This is the outer housing of a small bench stand's base. It hides a steel ballast and a battery bay, and carries the top plate.

Positions are from the base's centre, x forward, heights above the bench.
- Top plate: 94.4 x 62.4 x 1.52 mm, corners R2.2, top face at 24. It needs support from below.
- Tray pressed into that plate: 36.6 mm square, centred at x 17, reaching down to 20.7.
- Ballast: 40 x 59 mm, centred at x −25.5, touching the plate's underside.
- Floor: 96.8 x 64.8 mm at height 2.2, sides leaning in 4°, top at 4.
- Two 2.9 mm screws at (40, ±22.5) pass from the plate into 6.4 mm floor posts that end at 20.7.
- Battery contacts at y ±24.5, x 0 to 28, have their tops at 20.45 and must not lift out.
- Power socket in the rear wall at y 10, height 10.5: M8 with flats 7.3 mm apart.
- Keep within 110 x 75 mm, clear of the bench. Dry indoor use. 100,000 a year.

At 100,000 a year an ABS moulding suits a box with this many seats. The floor's sides already lean 4°, so the walls lean the same and draw freely from the mould. The shell measures 100 x 68 mm at its lower rim, which sits 1 mm off the bench. Walls are 2.2 mm, thinned to 1.3 mm at the bottom to make a rebate for the floor.

A 1.52 mm recess takes the plate flush, with 0.25 mm of play all round. Under it a 1.8 mm deck supports the plate, is clamped by the two front screws, and lies 0.2 mm above the contacts so that they stay down. The deck is open for the ballast (41 x 60 mm) and the tray (38 mm square).

The socket's hole is cut level through the leaning rear wall, so one slide can form it. Its flats keep the socket from turning.

The part in CadQuery (millimetres):

```python
"""Base shell."""

import math
import cadquery as cq

BASE_L, BASE_W, BASE_H, BASE_R, BASE_LEAN, BASE_WALL = 100, 68, 23, 5, 4, 2.2
SKIRT_Z = 1  # the feet lift the shell off the bench
TOP_Z = SKIRT_Z + BASE_H
PLATE_L, PLATE_W, PLATE_R, PLATE_T = 94.4, 62.4, 2.2, 1.52
PLATE_Z = TOP_Z - PLATE_T
TRAY_X = 17
TRAY_SIDE = 33
FRONT_SCREWS = [(40, -22.5), (40, 22.5)]
SINK_HOLE = 3.3
DECK_Z = PLATE_Z - 1.8
BALLAST_X = -25.5
BALLAST_L = 40
BALLAST_W = 59
BALLAST_R = 3.2
FLOOR_TOP = 4
SOCKET_Y = 10
SOCKET_Z = 10.5
SOCKET_M = 8
SOCKET_FLATS = 7.3
SOCKET = cq.Location(
    (-BASE_L / 2 + (SOCKET_Z - SKIRT_Z) * math.tan(math.radians(BASE_LEAN)), SOCKET_Y, SOCKET_Z),
    (0, BASE_LEAN - 90, 0),
)


def tan(degrees):
    return math.tan(math.radians(degrees))


def peg(d, z0, z1, x=0, y=0, draft=1):
    """A moulded boss or hole: d across at z0, narrowing toward z1."""
    height = abs(z1 - z0)
    cone = cq.Solid.makeCone(
        d / 2, d / 2 - height * tan(draft), height, cq.Vector(x, y, z0), cq.Vector(0, 0, z1 - z0)
    )
    return cq.Workplane(obj=cone)


def pad(length, width, r, z0, z1, x=0, y=0, draft=1):
    """A moulded block or pocket with round corners: full size at z0, narrowing toward z1."""
    outline = cq.Sketch().rect(length, width).vertices().fillet(r)
    plane = cq.Plane(origin=(x, y, z0), xDir=(1, 0, 0), normal=(0, 0, z1 - z0))
    return cq.Workplane(plane).placeSketch(outline).extrude(abs(z1 - z0), taper=draft)


def socket_opening(outside=2, play=0.15):
    """Level through the leaning wall, as its slide draws."""
    x, y, z = (SOCKET * cq.Location((0, 0, -BASE_WALL / 2))).toTuple()[0]
    length = outside + 1.6
    start = cq.Workplane("YZ", origin=(x - outside, y, z))
    flats = start.rect(SOCKET_FLATS + 2 * play, 2 * SOCKET_M).extrude(length, combine=False)
    return start.circle(SOCKET_M / 2 + play).extrude(length, combine=False).intersect(flats)


shell = (
    pad(BASE_L, BASE_W, BASE_R, SKIRT_Z, TOP_Z, draft=BASE_LEAN)
    .faces(">Z")
    .edges()
    .fillet(0.4)
)
for wall, top in (BASE_WALL, DECK_Z), (1.3, FLOOR_TOP):  # the room and the rebate for the floor
    shell = shell.cut(
        pad(BASE_L - 2 * wall, BASE_W - 2 * wall, BASE_R - wall, SKIRT_Z, top, draft=BASE_LEAN)
    )
shell = (
    shell.cut(pad(PLATE_L + 0.5, PLATE_W + 0.5, PLATE_R + 0.2, TOP_Z, PLATE_Z))
    .cut(pad(BALLAST_L + 1, BALLAST_W + 1, BALLAST_R + 0.5, PLATE_Z, DECK_Z, x=BALLAST_X))
    .cut(pad(TRAY_SIDE + 5, TRAY_SIDE + 5, 5, PLATE_Z, DECK_Z, x=TRAY_X + 0.3))
)
for x, y in FRONT_SCREWS:
    shell = shell.cut(peg(SINK_HOLE + 0.1, PLATE_Z, DECK_Z, x, y))
shell = shell.cut(socket_opening())

result = shell
```
